A two-stroke engine on a drone blows through a cylindrical silencer, and this part closes one end of it. Each silencer has two, so we need 24 a year.

Datum: the silencer's axis at the end of its shell, z outward, mm. The shell is stainless sheet 0.5 thick, 114.3 in outside diameter. The part goes over it and is welded round.

An outlet pipe is welded into it, parallel to the axis and 12 below it. The pipe's spigot is 33.6 across, and a collar of 35 stops against a flat face at z 15.

The wall reaches about 450 °C, and the exhaust pulses would make a flat, thin disc drum. It gets rained on while hot. Every gram counts, because the silencer sits on top of the aircraft.

Heat and rain together call for stainless steel, and 304 welds well to a shell of the same kind. I take 0.6 mm, close to the shell's 0.5, so that both edges melt evenly.

A plain disc that thin would drum. I dish it: a flat of about 64 mm in the middle, then a cone down to the rim. The cone stiffens the piece, and weighs only about 4 g more than a flat disc would. Metal spinning gives this shape over one simple former, which pays at 24 a year where a pair of press tools doesn't.

The rim turns into a skirt that laps the shell by 4 mm, with 0.05 mm of play a side. The lap centres the end and backs the weld. Bends have a 2.5 mm inside radius.

The outlet's hole is 33.8 mm, 12 mm off centre. The collar's edge reaches 29.5 mm from the axis, so the whole collar still lands on the flat.

The part in CadQuery (millimetres):

```python
"""Silencer end."""

import math
import cadquery as cq

SILENCER_D = 114.3
SILENCER_DISH = 15
SILENCER_FLAT = 64
END_T = 0.6
END_LAP = 4
END_R = 2.5
OUTLET_DROP = 12
OUTLET_HOLE = 33.8


def tan(angle):
    return math.tan(math.radians(angle))


def silencer_end_section(grown):
    """Half of the room inside an end, grown by so much. z = 0 is its flat; its skirt rises."""
    r, flat, knee, rim = SILENCER_D / 2 + 0.05, SILENCER_FLAT / 2, SILENCER_DISH - 3, SILENCER_DISH - END_T + END_LAP
    cone = math.degrees(math.atan2(knee, r - flat))
    points = [
        (0, -grown),
        (flat + grown * tan(cone / 2), -grown),
        (r + grown, knee - grown * tan(45 - cone / 2)),
        (r + grown, rim),
        (0, rim),
        (0, -grown),
    ]
    return cq.Sketch().polygon(points).vertices("not (<X or >Y)").fillet(END_R + grown).reset()


def silencer_end_room(grown):
    """The room inside an end, grown by so much."""
    return cq.Workplane("XZ").placeSketch(silencer_end_section(grown)).revolve(360, (0, 0, 0), (0, 1, 0))


outlet = (
    cq.Workplane("XY")
    .center(-OUTLET_DROP, 0)
    .circle(OUTLET_HOLE / 2)
    .extrude(SILENCER_DISH, both=True)
)

end = silencer_end_room(END_T).cut(silencer_end_room(0)).cut(outlet)

result = end
```
